- Shaft of a brushless motor that drives a belt pulley at 3530 rpm.
- Datum: the motor's mounting face, z = 0, z into the motor.
- Pulley: bore 8 mm with a flat 3 mm from the axis, from z −25 to −6. The belt pulls 130 N at z −15.5; peak torque is 1.05 N m.
- Bearings: bore 8, width 7, starting at z 3.8 and z 116. Each is held by a shaft circlip on its outer side.
- Rotor cores: bore 11, z 26 to 86, bonded, on a 3 × 3 × 36 key; balance rings of the same bore and 3 mm thick at both ends.
- Sensor magnet's aluminium carrier: bore 10, z 100.5 to 108.5, pressed on; it must stay tight when hot. The magnet is later magnetised in a fixture that grips the pulley's flat.
- The motor's rear face is at z 128.
- 6,000 a year.

Everything that spins is located by this shaft, so its diameters must run true to each other. C45 bar is turned with stock, the flat and keyway are milled in one clamping, and the seats are ground between centres.

Diameters fall from the middle to both ends, so each part slides on from its own side:
- 7.97 mm for the pulley, with a flat 19 mm long.
- 8.005 mm for both bearings, a light press.
- 12 mm between front bearing and rotor, as that bearing's shoulder.
- 10.96 mm for cores and rings, which leaves room for the bond.
- 10.04 mm for the carrier. The 0.04 mm press keeps aluminium tight when it grows.

The keyway lies in line with the flat, so the magnetising fixture finds the rotor's poles.

The weak section is the front circlip groove, 7.6 mm across: 130 N × 19.3 mm / 43 mm³ = 58 MPa, low for C45. The shaft ends at z 125, inside the motor.

The model, in build123d:

```python
"""Motor shaft."""

import math
from build123d import *

GLUE_GAP = 0.04
B608 = (8, 22, 7, 12.5, 4)
K5 = 0.005
WAVE_608 = (21.6, 17.8, 0.3, 1.2)
CLIP_8 = (7.6, 0.8, 0.9, 1.5, 3.2, 2.4, 1.2, 1.8)
MOTOR_L = 128
SEAT_Z = 3.8
STACK_Z, SHEETS, SHEET_T = 26, 120, 0.5
STACK_L = SHEETS * SHEET_T
SHAFT_OUT, SHAFT_END, SHAFT_D = 25, 125, 7.97
COLLAR_D = 12
CORE_BORE = 11
CARRIER_BORE = 10
CARRIER_PRESS = 0.04  # the aluminium carrier stays tight on the hot rotor
FLAT_X, FLAT_L = 3, 19
ROTOR_KEY = (3, 1.8, 1.4, 36)  # DIN 6885 A 3 x 3: width, depth in the shaft and in the hub, length
BALANCE_T = 3
CARRIER_Z = 100.5
REAR_BEARING_Z = MOTOR_L - SEAT_Z - WAVE_608[3] - B608[2]
CENTRE_DRILL_D = 3  # centre holes in the shafts' ends


def journal(d):
    return d + K5


SHAFT_GROOVES = [SEAT_Z - CLIP_8[2], REAR_BEARING_Z + B608[2]]
SHAFT_STEPS = [(SHAFT_D, -SHAFT_OUT, SEAT_Z), (journal(B608[0]), SEAT_Z, SEAT_Z + B608[2]), (COLLAR_D, SEAT_Z + B608[2], STACK_Z - BALANCE_T), (CORE_BORE - GLUE_GAP, STACK_Z - BALANCE_T, CARRIER_Z),
               (CARRIER_BORE + CARRIER_PRESS, CARRIER_Z, REAR_BEARING_Z), (journal(B608[0]), REAR_BEARING_Z, SHAFT_END)]
SHAFT_EDGE = 0.3
ROTOR_KEY_Z = STACK_Z + STACK_L / 2
ROTOR_KEY_X = CORE_BORE / 2 - ROTOR_KEY[1]


def shaft_profile(steps):
    """A stepped shaft's outline (r, z), with a chamfer on each end and each rising step."""
    points = []
    for k, (d, start, end) in enumerate(steps):
        before, after = steps[k - 1][0] if k else 0, steps[k + 1][0] if k + 1 < len(steps) else 0
        points += [(d / 2 - SHAFT_EDGE, start), (d / 2, start + SHAFT_EDGE)] if d > before + 2 * SHAFT_EDGE else [(d / 2, start)]
        points += [(d / 2, end - SHAFT_EDGE), (d / 2 - SHAFT_EDGE, end)] if d > after + 2 * SHAFT_EDGE else [(d / 2, end)]
    return points


def stepped_shaft(steps, grooves, clip):
    """Half section of a shaft with its centre holes and circlip grooves."""
    start, end, centre = steps[0][1], steps[-1][2], CENTRE_DRILL_D / 2
    deep = centre / math.tan(math.radians(30))
    with BuildSketch(Plane.XZ) as half:
        Polygon((0, start + deep), (centre, start), *shaft_profile(steps), (centre, end), (0, end - deep), align=None)
        with Locations(*[(clip[0] / 2, z) for z in grooves]):
            Rectangle(1, clip[2], align=(Align.MIN, Align.MIN), mode=Mode.SUBTRACT)
    return half.sketch


with BuildPart() as shaft:
    revolve(stepped_shaft(SHAFT_STEPS, SHAFT_GROOVES, CLIP_8), Axis.Z)
    with Locations((FLAT_X - 0.03, 0, -SHAFT_OUT)):  # the flat that drives the pulley
        Box(SHAFT_D, SHAFT_D, FLAT_L, align=(Align.MIN, Align.CENTER, Align.MIN), mode=Mode.SUBTRACT)
    with BuildSketch(Plane.YZ.offset(ROTOR_KEY_X)):  # in line with it, the keyway for the cores
        with Locations((0, ROTOR_KEY_Z)):
            SlotOverall(ROTOR_KEY[3], ROTOR_KEY[0], rotation=90)
    extrude(amount=ROTOR_KEY[0], mode=Mode.SUBTRACT)

result = shaft.part
```
